Leads run along the inside of a drone's frame past a spinning motor, and something must keep them off it. On each side, three leads of 2.4 to 4 mm pass lengthwise along a flat laminate plate. The motor's bell begins 40 mm from that plate. The leads lie between 5 and 23 mm from the plate, spread over about 15 mm of height.

They already have their plugs on, so they have to go in from the side, and must not fall out when the frame shakes. The plate cannot take more holes here. The load is only the weight and spring of the leads. Air near the motor is warm and dusty. We build 120 machines a year with two of these in each.

A closed loop would have to be threaded over the plugs, so I make a square ring with a slit. PA12 powder printing gives that shape without a mould, and the material is springy enough for the lips.

The opening is 22 × 22 mm with 2 mm walls, which holds all three leads loosely. The ring stands 26 mm off the plate and leaves 14 mm to the motor's bell. The slit, in the wall away from the plate, is 2 mm wide, narrower than any lead. For the 4 mm lead each lip gives 1 mm; over 24 mm of height and 2 mm of wall that is about 0.5% strain.

The ring is 8 mm long, but its foot is 16 mm long and 26 mm wide, to give glue enough area on the plate. The two corners away from the plate have radii of 2 mm inside and 4 mm outside.

CAD program (CadQuery, mm):

```python
"""Loom guide."""

import cadquery as cq

LOOM_GUIDE = (26, 26, 8)

width, height, length = LOOM_GUIDE
upright = (True, True, False)

guide = (
    cq.Workplane("XY")
    .box(width, length, height, centered=upright)
    .edges("|Y and >Z")
    .fillet(4)
)
base = cq.Workplane("XY").box(width, 2 * length, 2, centered=upright)
window = (
    cq.Workplane("XY", origin=(0, 0, 2))
    .box(width - 4, 2 * length, height - 4, centered=upright)
    .edges("|Y and >Z")
    .fillet(2)
)
slot = cq.Workplane("XY", origin=(0, 0, height / 2)).box(
    2, 2 * length, height / 2, centered=upright
)

result = guide.union(base).cut(window).cut(slot)
```
